A cine lens has a removable front barrel. This ring clamps it to the main barrel and closes the view into the mechanism. Distances run forward from the main barrel's front end face.

- Main barrel: internal thread M69 x 0.5, 4.2 mm deep. Moving parts come up to -4.75 mm.
- Front barrel: a 1.5 mm web lies on the end face, with a 69.4 mm bore. Clamp its front face. Ahead of it the barrel's bore is 76 mm up to +6.5 mm; stay behind that point.
- A dowel takes any twist, so the ring only clamps.
- A lens cell of 56.4 mm outside diameter slides through the ring. Its front end moves from -3.6 to +1.0 mm.
- Image light is 48 mm wide at -11 mm and opens forward by 22 degrees a side. Light striking the ring must not reflect into the lens.
- Tightened from the front with a spanner.
- 2,000 a year.

The ring has to clamp, clear a sliding cell and stay dark, all in one turned piece. I use 6061 aluminium, anodised black.

The M69 thread is 4.5 mm long. A 67.9 mm relief ahead of it lets the flange sit square on the web. The flange is 75.6 mm across, 0.2 mm a side inside the barrel, and 2 mm thick before its front bevels down to 70 mm.

The 57 mm bore leaves 0.3 mm round the cell. From there the inside opens in four steps, each 1.1 mm wide and set 0.5 mm apart, then widens to 68 mm at the front. A smooth funnel would throw light towards the glass; the steps trap it. All of them lie outside the 22-degree light cone.

Ahead of the steps, the last 7 mm are cut with 90-degree V-grooves, 0.5 mm apart and 0.25 mm deep. Left smooth, the front half of that would itself be a funnel, leaning 17 degrees: light from 30 degrees off the axis would leave it at 65 degrees and land near the middle of the glass. The grooves' right angle turns such light forward again, and steeper light too; 60-degree grooves would still throw light from 50 degrees onto the glass.

At the relief the wall is 1.05 mm, and 0.8 mm at the bottom of the grooves, enough for a ring that only clamps. Two notches in the front face, 1.5 mm wide and 0.8 mm deep, take the spanner.

The part in OpenSCAD (millimetres):

```openscad
/*
Trim ring.

z = 0 is the ring's rear end, 4.5 mm behind the main barrel's front end face; z runs forward.
Z_MAIN and Z_TRIM are the heights of the main barrel's and the ring's rear ends in the whole lens.
*/

$fn = 144;

Z_MAIN = 18;
Z_TRIM = 85.5;
FRONT_D = 80;
MAIN_L = 72;
FRONT_FLANGE = 1.5;
NOTCH_W = 1.5;
NOTCH_DEPTH = 0.8;
TRIM_THREAD = 69;
TRIM_CHAMFER = 0.4;
OUTER_RELIEF = 1.1;
TRIM_L = 9.5;
TRIM_BORE = 57;
TRIM_STEPS = 4;
TRIM_STEP = [2.2, 0.5];
TRIM_GROOVE = 0.5;  // from groove to groove

// The corners of a stepped face that starts at z; a land is [diameter, z at its end].
function steps(z, lands) = [
    for (i = [0 : len(lands) - 1])
        each [[lands[i][0], i == 0 ? z : lands[i - 1][1]], lands[i]]
];

// The corners of right-angled V-grooves along a bore, from its front corner up to, but without, its rear one.
function grooved(front, rear) =
    let (
        count = round((front[1] - rear[1]) / TRIM_GROOVE),
        tips = [for (k = [0 : count]) front + (rear - front) * k / count]
    )
    [
        for (k = [0 : count - 1])
            let (a = tips[k], b = tips[k + 1])
            each [a, [(a[0] + b[0]) / 2 + a[1] - b[1], (a[1] + b[1]) / 2 + (a[0] - b[0]) / 4]]
    ];

TRIM_SEAT = Z_MAIN + MAIN_L + FRONT_FLANGE - Z_TRIM;
mouth = [68, TRIM_L];  // from here back to the steps, grooves turn stray light forward
bore_steps = steps(TRIM_SEAT, [
    for (k = [TRIM_STEPS : -1 : 1])
        [TRIM_BORE + TRIM_STEP[0] * k, TRIM_STEP[1] * (k + 1)]
]);  // the steps trap stray light
TRIM = [
    [TRIM_BORE, 0],
    [TRIM_THREAD - 2 * TRIM_CHAMFER, 0],
    [TRIM_THREAD, TRIM_CHAMFER],
    [TRIM_THREAD, 4.5],
    each steps(4.5, [[TRIM_THREAD - OUTER_RELIEF, TRIM_SEAT], [75.6, 8]]),
    [70, TRIM_L],  // clamps the front barrel
    each grooved(mouth, bore_steps[0]),
    each grooved(bore_steps[0], bore_steps[1]),
    for (i = [1 : len(bore_steps) - 1]) bore_steps[i],
    [TRIM_BORE, 2 * TRIM_STEP[1]]
];

module body() {
    rotate_extrude()
        polygon([for (p = TRIM) [p[0] / 2, p[1]]]);
}

module notch() {
    translate([0, 0, TRIM_L])
        cube([FRONT_D, NOTCH_W, 2 * NOTCH_DEPTH], center = true);
}

difference() {
    body();
    notch();
}
```
